Design the front cover of a freezer's machine room. It must line up with the door above: 616 mm wide, 58 mm forward of the cabinet, upright corners of radius 15. In mm, x is from the middle, z from the floor.

- It can be fixed to the cabinet's sill above z = 285, between x = ±268, and to the pan's front flange at z = 25 to 50.
- The bottom hinge covers x = 256 to 305.5 on the cabinet's face, from z = 220 up, and stands 11 forward with its screws. At z = 287 it turns forward under the door. Moving door parts come down to z = 288, but below z = 299 they stay at least 14 forward of the cabinet.
- The condenser behind x = 17 to 215 draws up to 155 m³/h.
- A recorder or its blank, 200 × 213, sits flush at x = -142, with its centre at z = 155.5. A separate 1 mm frame, spot-welded behind the cover and reaching down to z = 37, holds it.
- A drain fitting with a 16 mm thread passes the right side, 28 forward of the cabinet, at z = 245.

Floors are mopped, and feet knock it. We build 3,000 a year.

The cover is 1 mm steel, laser cut, folded and powder coated against mop water. The front wraps round both corners at R15 and runs from a folded edge at z = 34 (36 at the corners and sides) to a folded top at z = 285, 3 mm below the door's moving parts and 2 mm below the hinge's arm.

Thirty-five slots of 33 × 6 mm give 67 cm². At 155 m³/h that alone would mean 6.5 m/s, so the underside stays open to let in more air.

The recorder's opening is 203 × 217 mm, which leaves a gap of 1.5 mm at the sides and top and 2.5 mm below. The drain fitting gets a 16.4 mm hole.

A lip at the top takes two screws into the sill, and two tabs below take two into the pan. Folded returns at both sides bear on the cabinet, so a kick doesn't push the ends in. They stop at z = 215, under the hinge, and the top is notched where the hinge comes through.

The lower edge is folded 15 mm back along the straight front, level with the tabs, which run on from it. A plain edge would be too weak for feet. Under the recorder's opening only 10.5 mm of sheet would be left, and 117 mm of it would run free beside the tab: even with the frame behind it, about 100 N would bend it for good. The fold makes an angle of 12.5 × 15 mm there, with a section modulus of 57 mm³. At a yield of 200 N/mm² it takes 4 × 57 × 200 / 316 = about 144 N midway, even if only the tabs hold it, 316 mm apart and free to turn on their single screws. The full sheet beside the opening adds to that. Behind the flange the underside stays open for the air, 43 mm deep.

The part in CadQuery (millimetres):

```python
"""Base cover."""

import cadquery as cq

SHEET = 1
CLEAR = 4.8
HALF = 308
NOSE = 58
CORNER = 15  # radius of the upright front corners
SKIRT_Z = 25
DECK_Z = 285
LAP = 16
EDGE = 15  # depth of the flange along the lower edge
HOSE_OUT = (-28, 245)
HOSE_D = 16
HINGE_X = (256, 305.5)
HINGE_FOOT = 220
COVER_Z, COVER_TABS, BAY, BAY_W, BAY_H, BAY_GAP = 36, (-170, 170), (-142, 155), 200, 214, 1.5
GRILLE, GRILLE_PITCH, GRILLE_SLOT = (133, 71), (40, 10.5), (33, 6)

COVER_SCREWS = [(x, 292) for x in (-160, 160)]
TAB_SCREWS = [(x, 29) for x in COVER_TABS]

r, flat = CORNER - SHEET, HALF - CORNER
bend = 2 * SHEET  # outside radius of the small bends

cover = (
    cq.Workplane("XY", origin=(0, 0, COVER_Z))
    .moveTo(-HALF, -2)
    .lineTo(-HALF, CORNER - NOSE)
    .tangentArcPoint((CORNER, -CORNER))
    .lineTo(flat, -NOSE)
    .tangentArcPoint((CORNER, CORNER))
    .lineTo(HALF, -2)
    .lineTo(HALF - SHEET, -2)
    .lineTo(HALF - SHEET, CORNER - NOSE)
    .tangentArcPoint((-r, -r))
    .lineTo(-flat, SHEET - NOSE)
    .tangentArcPoint((-r, r))
    .lineTo(SHEET - HALF, -2)
    .close()
    .extrude(DECK_Z - 2 - COVER_Z)
)

# returns that bear on the cabinet
side_return = (
    cq.Workplane("XY", origin=(0, 0, COVER_Z + 3))
    .moveTo(HALF, -LAP)
    .lineTo(HALF, -bend)
    .tangentArcPoint((-bend, bend))
    .lineTo(HALF - LAP, 0)
    .lineTo(HALF - LAP, -SHEET)
    .lineTo(HALF - bend, -SHEET)
    .tangentArcPoint((SHEET, -SHEET))
    .lineTo(HALF - SHEET, -LAP)
    .close()
    .extrude(HINGE_FOOT - 5 - COVER_Z - 3)
)
cover = cover.union(side_return).union(side_return.mirror("YZ"))

top_flange = (
    cq.Workplane("YZ")
    .moveTo(-NOSE, DECK_Z - 10)
    .lineTo(-NOSE, DECK_Z - bend)
    .tangentArcPoint((bend, bend))
    .lineTo(-10, DECK_Z)
    .lineTo(-10, DECK_Z - SHEET)
    .lineTo(bend - NOSE, DECK_Z - SHEET)
    .tangentArcPoint((-SHEET, -SHEET))
    .lineTo(SHEET - NOSE, DECK_Z - 10)
    .close()
    .extrude(flat - 3, both=True)
)
cover = cover.union(top_flange)

# the lip that is screwed to the sill
lip = (
    cq.Workplane("YZ")
    .moveTo(-20, DECK_Z)
    .lineTo(-bend, DECK_Z)
    .tangentArcPoint((SHEET, SHEET))
    .lineTo(-SHEET, DECK_Z + 12)
    .lineTo(0, DECK_Z + 12)
    .lineTo(0, DECK_Z + SHEET)
    .tangentArcPoint((-bend, -bend))
    .lineTo(-20, DECK_Z - SHEET)
    .close()
    .extrude(200, both=True)
)
cover = cover.union(lip)

# screwed to the base pan
tab_z = COVER_Z - 2
tab = (
    cq.Workplane("YZ")
    .moveTo(-NOSE, COVER_Z + 5)
    .lineTo(-NOSE, tab_z + bend)
    .tangentArcPoint((bend, -bend))
    .lineTo(-bend, tab_z)
    .tangentArcPoint((SHEET, -SHEET))
    .lineTo(-SHEET, SKIRT_Z - 4)
    .lineTo(0, SKIRT_Z - 4)
    .lineTo(0, tab_z - SHEET)
    .tangentArcPoint((-bend, bend))
    .lineTo(bend - NOSE, tab_z + SHEET)
    .tangentArcPoint((-SHEET, SHEET))
    .lineTo(SHEET - NOSE, COVER_Z + 5)
    .close()
    .extrude(12, both=True)
)
for x in COVER_TABS:
    cover = cover.union(tab.translate((x, 0, 0)))

# stiffens the lower edge against feet; the tabs run on from it
edge_flange = (
    cq.Workplane("YZ")
    .moveTo(-NOSE, COVER_Z + 5)
    .lineTo(-NOSE, tab_z + bend)
    .tangentArcPoint((bend, -bend))
    .lineTo(EDGE - NOSE, tab_z)
    .lineTo(EDGE - NOSE, tab_z + SHEET)
    .lineTo(bend - NOSE, tab_z + SHEET)
    .tangentArcPoint((-SHEET, SHEET))
    .lineTo(SHEET - NOSE, COVER_Z + 5)
    .close()
    .extrude(flat - 3, both=True)
)
cover = cover.union(edge_flange)

deck = (
    cq.Workplane("XY", origin=(-HALF + 2, 2 - NOSE, DECK_Z - SHEET))
    .box(2 * (HALF - 2), NOSE - 5, SHEET, centered=False)
    .edges("|Z")
    .edges("<Y")
    .fillet(CORNER - 2)
)
cover = cover.union(deck)

# clears the hinge
hinge_notch = cq.Workplane("XY", origin=(HINGE_X[0] - 2, -12, DECK_Z - SHEET)).box(
    HALF - HINGE_X[0] + 2, 12, SHEET, centered=False
)
cover = cover.cut(hinge_notch)

bay = (
    cq.Workplane("XZ", origin=(BAY[0], -NOSE, BAY[1]))
    .rect(BAY_W + 2 * BAY_GAP, BAY_H + 2 * BAY_GAP)
    .extrude(-SHEET)
    .edges("|Y")
    .fillet(4 + BAY_GAP)
)
cover = cover.cut(bay)

grille = (
    cq.Workplane("XZ", origin=(GRILLE[0], -NOSE, GRILLE[1]))
    .rarray(*GRILLE_PITCH, 7, 5)
    .slot2D(*GRILLE_SLOT)
    .extrude(-SHEET)
)
cover = cover.cut(grille)

screw_holes = (
    cq.Workplane("XZ", origin=(0, -SHEET, 0))
    .pushPoints(COVER_SCREWS + TAB_SCREWS)
    .circle(CLEAR / 2)
    .extrude(-6)
)
hose_hole = cq.Workplane("YZ", origin=(HALF, *HOSE_OUT)).circle((HOSE_D + 0.4) / 2).extrude(-6)
cover = cover.cut(screw_holes).cut(hose_hole)

result = cover
```
